- Front half of a tin soldier's hat, face and collar; 50,000 a year.
- Datum: centre of the collar's foot, on the side seam.
- The side seam has this outline, in half widths: collar 7.6 mm, head a 12.5 mm circle centred 17.4 mm up, hat 7.9 mm at the brim and 8.9 mm at the top, 44 mm up. The back half slips 0.6 mm into the front and is 0.35 mm smaller all round.
- The back carries five pierced ears: at the top middle, at both sides of the hat 32 mm up, and at both sides of the head 17.4 mm up. Each has a window 3.2 mm wide that ends at the seam, and ahead of it a bar 1.6 mm long and 0.3 mm thick, just outside the front's surface.
- The collar stands on 0.3 mm sheet with three slots, 3.2 × 0.5 mm, on a 7.45 mm radius, 35°, 90° and 145° round from the seam.
- Hand assembly, no soldering; painted after forming. Loads come from handling only.

The seam runs through the axis of a round head, so this half opens towards the punch with no undercut. It is blanked, drawn and trimmed from 0.3 mm steel, then tinned and painted.

Brim and chin are blended with 2.5 mm radii and the crown with 1.6 mm, so that the sheet flows round them. The nose stands only 0.45 mm proud, shallow enough to form in the same draw.

All fastening is in the blank. Five tabs, 3 mm wide, leave the seam through the ears' windows and fold back over the bars. Their flat ends are 2.8 mm long, so they cover the 1.6 mm bars fully. Three more tabs pass through the slots below the collar and fold inwards for 2.2 mm. At 3.0 mm in 3.2 mm openings, every tab has 0.1 mm on each side for assembly by hand.

CAD program (build123d, mm):

```python
"""Head front."""

from functools import cache
from math import asin, cos, degrees, radians, sin, sqrt
from build123d import *

TIN = 0.3
PLAY = 0.1  # each side of a tab in its slot
TAB_W, TAB_L = 3.0, 2.2
TAB_GAP = 0.04  # spring-back under a folded tab
STEP = TIN + 0.05  # the back half is this much smaller, and slips into the front
EAR_ROOT = 1.1
CLASP_L, CLASP_R = 2.8, 0.35
HEAD_H, HEAD_R, HEAD_Z = 44.0, 12.5, 17.4
COLLAR_R, BRIM_R, CROWN_R = 7.6, 7.9, 8.9
NECK_FILLET, CROWN_FILLET = 2.5, 1.6
HEAD_CLASPS = [(0, HEAD_H), (BRIM_R, 32.0), (HEAD_R, HEAD_Z)]
NOSE_Z, NOSE_R, NOSE_H = 15.2, 3.4, 0.45
NECK_TABS, NECK_STOCK = (35, 90, 145), 5.0  # tabs of each half that fold under the shoulders, from the seam


def polar(radius, angle, centre=(0, 0)):
    return centre[0] + radius * cos(radians(angle)), centre[1] + radius * sin(radians(angle))


def strip(moves, thick, start=(0, 0), heading=0):
    """Edge view of a bent strip. A move is a straight length, or (mean radius, angle) of a bend, to the left if positive."""
    sides = []
    for side in (thick / 2, -thick / 2):
        here, way, edges = polar(side, heading + 90, start), heading, []
        for move in moves:
            if isinstance(move, tuple):
                turn = 90 if move[1] > 0 else -90
                radius = move[0] - side * turn / 90
                centre = polar(radius, way + turn, here)
                middle, there = (polar(radius, way - turn + move[1] * part, centre) for part in (0.5, 1))
                edges.append(Edge.make_three_point_arc(here, middle, there))
                way += move[1]
            else:
                there = polar(move, way, here)
                edges.append(Edge.make_line(here, there))
            here = there
        sides.append(edges)
    left, right = sides
    ends = [Edge.make_line(left[0] @ 0, right[0] @ 0), Edge.make_line(left[-1] @ 1, right[-1] @ 1)]
    face = Face(Wire([ends[0], *right, ends[1], *left]))
    return face if face.normal_at().Z > 0 else -face


def run_of(moves):
    return sum(m[0] * radians(abs(m[1])) if isinstance(m, tuple) else m for m in moves)


def along_rim(section, width, radius=None):
    """Carries a section (X outward, Y along the wall) for width along a rim that is straight or has that radius."""
    with BuildPart() as piece:
        if radius:
            axis, angle = Axis((-radius, 0, 0), (0, 1, 0)), degrees(width / radius)
            revolve(section.rotate(axis, -angle / 2), axis, angle)
        else:
            extrude(section, width / 2, both=True)
    return piece.part


def seat(rim, spot, way, inside):
    """Plane on a rim at spot (X outward, Y the way that a tab leaves), and the rim's radius there."""
    edge = rim.edges().sort_by_distance(spot)[0]
    point, radius = edge.closest_points(spot)[0], None
    if edge.geom_type == GeomType.CIRCLE:
        outward, radius = (point - edge.arc_center).normalized(), round(edge.radius, 6)
    else:
        outward = (edge @ 1 - edge @ 0).cross(Vector(way)).normalized()
        outward *= 1 if outward.dot(point - Vector(inside)) > 0 else -1
    return Plane(point, x_dir=outward, z_dir=outward.cross(Vector(way))), radius


def tab(moves, thick, width, folded=True, radius=None):
    """A round-ended tab that leaves the wall -thick < X < 0 along +Y; straight until it is folded."""
    corner = min(0.48 * width, 0.9 * moves[-1])
    moves = moves if folded else [run_of(moves)]
    heading = 90 + sum(m[1] for m in moves if isinstance(m, tuple))
    section = strip(moves, thick, (-thick / 2, 0), 90)
    way = Vector(polar(1, heading))
    one, other = section.vertices().sort_by(Axis((0, 0, 0), way))[-2:]
    with BuildPart() as piece:
        add(along_rim(section, width, radius))
        with BuildSketch(Plane((Vector(one) + Vector(other)) / 2 - way * corner, x_dir=way, z_dir=Vector(polar(1, heading + 90)))):
            Rectangle(corner + 1, 2 * width, align=(Align.MIN, Align.CENTER))
            RectangleRounded(2 * corner + 0.06, 1.08 * width, corner, mode=Mode.SUBTRACT)
        extrude(amount=2, both=True, mode=Mode.SUBTRACT)
    return piece.part


def fold_over(sheet, thick, way=1, length=TAB_L):
    """Moves of a tab that passes a sheet and is laid flat on its far face."""
    return [sheet + TAB_GAP - thick / 2, (thick, 90 * way), length]


def both_sides(spots):
    return sorted({(side * x, z) for x, z in spots for side in (1, -1)})


def clasp_seats(seam, spots, y, way):
    rim = seam.outer_wire().moved(Plane.XZ.offset(-y).location)
    return [seat(rim, (x, y, z), (0, way, 0), (0, y, seam.center().Y)) for x, z in both_sides(spots)]


CLASP_MOVES = [(CLASP_R, -180), CLASP_L]


def clasp_tabs(seam, spots, folded):
    """Tabs of a front half, each bent back on itself round the bar of an ear."""
    return [plane * tab(CLASP_MOVES, TIN, TAB_W, folded, radius) for plane, radius in clasp_seats(seam, spots, 0, 1)]


def inset_by(face, inset):
    with BuildSketch() as smaller:
        add(face)
        if inset:
            offset(amount=-inset, kind=Kind.INTERSECTION)
    return smaller.face()


def seam_of(form):
    """The seam face of a solid half, laid on XY."""
    return Plane.XZ.to_local_coords(form.faces().filter_by(Plane.XZ).sort_by(Axis.Y)[-1])


@cache
def head_form(inset, nose=False):
    """Solid half of hat, head and collar, from the seam toward -Y; the collar runs on below its foot, as stock for the tabs."""
    chin, brim = (HEAD_Z + way * sqrt(HEAD_R**2 - r**2) for way, r in ((-1, COLLAR_R), (1, BRIM_R)))
    with BuildSketch() as profile:
        with BuildLine():
            Polyline((0, HEAD_H), (CROWN_R, HEAD_H), (BRIM_R, brim))
            ThreePointArc((BRIM_R, brim), (HEAD_R, HEAD_Z), (COLLAR_R, chin))
            Polyline((COLLAR_R, chin), (COLLAR_R, -NECK_STOCK), (0, -NECK_STOCK))
            mirror(about=Plane.YZ)
        make_face()
        for x, z, radius in ((CROWN_R, HEAD_H, CROWN_FILLET), (BRIM_R, brim, NECK_FILLET), (COLLAR_R, chin, NECK_FILLET)):
            fillet([profile.vertices().sort_by_distance((side * x, z, 0))[0] for side in (1, -1)], radius)
    with BuildPart() as form:
        with BuildSketch(Plane.XZ):
            add(inset_by(profile.face(), inset))
            split(bisect_by=Plane.YZ)
        revolve(axis=Axis((0, 0, 0), (0, 0, -1)), revolution_arc=180)
        if nose:
            angle = degrees(asin((NOSE_Z - HEAD_Z) / HEAD_R))
            r, z = polar(HEAD_R + NOSE_H - NOSE_R, angle, (0, HEAD_Z))
            with Locations((0, -r, z)):
                Sphere(NOSE_R - inset, rotation=(0, 0, 90))
    return form.part


def neck_of(back):
    """Centre and radius of a half collar, how far its foot lies below the front's, and the way that it faces along Y."""
    return ((0, EAR_ROOT), COLLAR_R - STEP, STEP, 1) if back else ((0, 0), COLLAR_R, 0, -1)


def neck_tabs(back, folded):
    centre, radius, drop, way = neck_of(back)
    seats = [Plane((*polar(radius, way * a, centre), -drop), x_dir=polar(1, way * a), z_dir=polar(1, way * a + 90)) for a in NECK_TABS]
    return [plane * tab(fold_over(TIN, TIN), TIN, TAB_W, folded, radius) for plane in seats]


def collar_trim(back):
    """What is cut away below the collar's foot; the back's lap is cut higher, to clear the sheet that the front half stands on."""
    with BuildPart() as scrap:
        with Locations((0, 0, -neck_of(back)[2])):
            Box(4 * COLLAR_R, 4 * COLLAR_R, 2 * NECK_STOCK, align=(Align.CENTER, Align.CENTER, Align.MAX))
        if back:
            with Locations((0, PLAY, PLAY)):
                Box(4 * COLLAR_R, COLLAR_R, NECK_STOCK, align=(Align.CENTER, Align.MAX, Align.MAX))
    return scrap.part


folded = True

with BuildPart() as shell:
    add(head_form(0, True))
    add([head_form(TIN, True), collar_trim(back=False)], mode=Mode.SUBTRACT)
    add([*clasp_tabs(seam_of(head_form(0)), HEAD_CLASPS, folded), *neck_tabs(False, folded)])

result = shell.part
```
